Something has to keep a helical pinion on the end of its shaft. The pinion drives a rack on a router, reversing all day.

From the pinion's outer face: the bore is 15 mm, and its keyway reaches 10 mm from the axis. The tooth roots are at 22 mm radius and must stay clear for the rack. The shaft ends 0.5 mm inside the face and has a central M5 thread. A frame wall passes 11 mm away, and the retainer with its screw should leave at least half of that free.

The rack pushes with up to 800 N at the pitch line. With a 19.5° helix, that makes 284 N along the shaft, in either direction. Each machine has three such pinions, so 180 a year.

Since the shaft stops 0.5 mm short, a plain disc bears on the pinion alone and clamps it. It is turned from C45 bar and parted off, 24 mm in diameter and 4 mm thick.

The 12 mm radius covers the keyway by 2 mm and stays 10 mm inside the tooth roots. The ring of contact outside the bore is about π × (12² − 7.5²) = 276 mm², so 284 N presses with about 1 MPa.

The hole is countersunk for an M5 screw, whose head ends flush. The stack is then 4 mm and leaves 7 mm to the wall; a 5 mm cap head on top would leave only 2. Below the countersink about 1 mm of straight hole remains.

CAD program (FreeCAD, mm):

```python
"""End washer."""

import FreeCAD as App
import Part
from FreeCAD import Vector

WASHER = (24, 4)
CLEAR = {4: 4.5, 5: 5.5, 6: 6.6, 8: 9, 12: 13.5, 16: 17.5}


def drilled(shape, d, depth, places):
    for p in places:
        shape = shape.cut(Part.makeCylinder(d / 2, depth, p - Vector(0, 0, depth)))
    return shape


def countersunk(shape, d, through, places):
    """For ISO 10642 heads."""
    shape = drilled(shape, CLEAR[d], through, places)
    height = 1.12 * d - CLEAR[d] / 2
    for p in places:
        shape = shape.cut(Part.makeCone(CLEAR[d] / 2, 1.12 * d, height, p - Vector(0, 0, height)))
    return shape


washer = Part.makeCylinder(WASHER[0] / 2, WASHER[1])
washer = countersunk(washer, 5, WASHER[1], [Vector(0, 0, WASHER[1])])

result = washer
Part.show(result)
```
